Both sides of a robot's shoulder need a cover: over a belt drive on one side, over cables on the other.

- Seat, the same on both sides but mirrored: a flat aluminium face shaped as two lobes of R75, centres 147.6 mm apart, with a waist 116 mm wide between R60 hollows.
- M4 threads: on the line through each lobe's centre, square to the line between centres, 68.5 mm to each side.
- The drive stands up to 28.5 mm above the seat, at the lobes' centres and between them.
- The next link swings past at 92 mm from the upper lobe's centre.
- Knocks from trolleys and doors; IP40; removal with a hex key.
- 1,600 a year, with as little tooling as possible.

The seat is symmetrical about the line between its lobes. A cover with the same symmetry fits the other side when turned over, so one mould serves both. At 1,600 a year, moulded ABS repays that mould, and it is tough enough for knocks.

The cover follows the seat's outline, whose upper lobe stays 17 mm clear of the next link's path, and is 33 mm high. With a 2.5 mm wall, 30.5 mm remains inside, 2 mm above the drive. The sides lean by 3° to leave the mould, and the outer edge is rounded to R9, so that a trolley glances off.

The screws stand in wells open to the side. Their heads bear 23 mm above the seat, on hollow posts that reach down to it, so tightening presses on the posts and does not bend the shell. The wells are thus only 10 mm deep.

The model, in CadQuery:

```python
"""Arm 1 cover, in its place on the robot: x points forward, z up, and y out of the seat, which lies at y = 82.
The origin is on the robot's mounting face, on the turret's axis J1. The shoulder's axis J2 passes through the upper lobe's centre."""

import math
import cadquery as cq

SHOULDER_X, SHOULDER_Z = 100, 472  # J2 from J1 and from the mounting face
CAST_DRAFT = 1
CHEEK = 12
SKIN = 2.5  # wall of the covers
SKIN_R = SKIN / 2  # their inside corners
DRAFT = 3  # of the covers
WELL_D, POST_D = 10.5, 8.5  # screw wells of the covers, and the posts under them
WELL_DRAFT, POST_FLARE = 1.5, 1.3  # a post widens into its well over twice this height
ARM1_WELL = 105
ARM1_HALF, ARM1_OUT = 70, 115  # inside of the cheeks, outside of the covers
SEAT = ARM1_HALF + CHEEK
LOBE_R, WAIST, WAIST_R = 75, 58, 60
J2_MOTOR = (17, 350)
COVER_EDGE = 6.5  # cover screws from the rim
CLEAR = {3: 3.4, 4: 4.5, 5: 5.5, 6: 6.6}


def polar(r, angle, at=(0, 0)):
    return at[0] + r * math.cos(math.radians(angle)), at[1] + r * math.sin(math.radians(angle))


J2_LEAN = math.degrees(math.atan2(SHOULDER_Z - J2_MOTOR[1], SHOULDER_X - J2_MOTOR[0]))


def rounded(corners):
    """A polygon of (x, y, radius), anticlockwise."""
    points = [c[:2] for c in corners]
    s = cq.Sketch().polygon([*points, points[0]])
    for x, y, r in corners:
        if r > 0:
            s = s.vertices(cq.selectors.NearestToPointSelector((x, y, 0))).fillet(r).reset()
    return s


def fall(run):
    """What the side of a screw post leans over that height."""
    return abs(run) * math.tan(math.radians(CAST_DRAFT))


def lobes(circles, inset=0):
    """The outline that a band takes anticlockwise round circles (x, y, r); a negative r presses it in."""
    circles = [(x, y, r - inset) for x, y, r in circles]
    normals = [
        math.atan2(yb - ya, xb - xa) - math.acos((ra - rb) / math.hypot(xb - xa, yb - ya))
        for (xa, ya, ra), (xb, yb, rb) in zip(circles, circles[1:] + circles[:1])
    ]

    def on(k, t):
        x, y, r = circles[k]
        return x + r * math.cos(t), y + r * math.sin(t)

    outline = cq.Workplane("XZ", origin=(0, SEAT, 0)).moveTo(*on(-1, normals[-1]))
    for k, (_, _, r) in enumerate(circles):
        turn = (normals[k] - normals[k - 1]) % math.tau - (math.tau if r < 0 else 0)
        outline = outline.lineTo(*on(k, normals[k - 1])).threePointArc(
            on(k, normals[k - 1] + turn / 2), on(k, normals[k])
        )
    return outline.close()


J2_AT = (SHOULDER_X, SHOULDER_Z)
ARM1_SCREWS = [polar(LOBE_R - COVER_EDGE, J2_LEAN + a, c) for c in (J2_MOTOR, J2_AT) for a in (-90, 90)]


def arm1_outline(inset=0):
    middle = [(a + b) / 2 for a, b in zip(J2_MOTOR, J2_AT)]
    front, rear = ((*polar(WAIST + WAIST_R, J2_LEAN + a, middle), -WAIST_R) for a in (-90, 90))
    return lobes([(*J2_MOTOR, LOBE_R), front, (*J2_AT, LOBE_R), rear], inset)


def well(profile):
    """A round end about z through (radius, z, corner), drawn out along x past the rim."""
    half = rounded([(0, profile[0][1], 0), *profile, (0, profile[-1][1], 0)])
    full = rounded([*profile, *[(-r, z, corner) for r, z, corner in profile[::-1]]])
    end = cq.Workplane("YZ").placeSketch(half).revolve(180, (0, 0, 0), (0, 1, 0))
    return end.union(cq.Workplane("YZ").placeSketch(full).extrude(25))


def wells(profile):
    """The same well at each cover screw, open to the rim."""
    tool = well(profile).val()
    return [
        tool.moved(cq.Plane((x, 0, z), (dx, 0, dz), (0, 1, 0)).location)
        for (x, z), (dx, dz) in zip(ARM1_SCREWS, [polar(1, J2_LEAN - 90), polar(1, J2_LEAN + 90)] * 2)
    ]


def side_shell(inset):
    depth = ARM1_OUT - inset - SEAT
    return arm1_outline(inset).extrude(-depth, taper=DRAFT).faces(">Y").edges().fillet(9 - inset)


def touches(edge, shape):
    """Whether the middle of an edge lies on the surface of a solid."""
    middle = cq.Vertex.makeVertex(*edge.positionAt(0.5).toTuple())
    return middle.distance(shape.Shells()[0]) < 0.005


slope = math.tan(math.radians(WELL_DRAFT))
top = ARM1_OUT + 1

# Outside, with the screw wells and their holes
r = WELL_D / 2
cover = side_shell(0)
for tool in wells([(r, ARM1_WELL, SKIN_R), (r + (top - ARM1_WELL) * slope, top, 0)]):
    cover = cover.cut(tool)
holes = (
    cq.Workplane("XZ", origin=(0, SEAT, 0))
    .pushPoints(ARM1_SCREWS)
    .circle(CLEAR[4] / 2)
    .extrude(-(ARM1_WELL + 1 - SEAT), taper=-0.6)
)
cover = cover.cut(holes)

# Room inside, less the walls round the wells and the posts under them
r, under, past = WELL_D / 2 + 0.8 * SKIN, ARM1_WELL - SKIN, SEAT - 1
post = [
    (POST_D / 2, past, 0),
    (POST_D / 2 + fall(under - past), under - POST_FLARE, SKIN),
    (r + POST_FLARE * slope, under + POST_FLARE, SKIN),
    (r + (top - under) * slope, top, 0),
]
room = side_shell(SKIN)
for tool in wells(post):
    before = room.val()
    room = room.cut(tool)
    # the corners in which the well meets the room
    corners = [
        e
        for e in room.edges().vals()
        if e.Center().y > SEAT + 0.01 and touches(e, tool) and touches(e, before)
    ]
    room = room.newObject(corners).fillet(SKIN_R)

result = cover.cut(room)
```
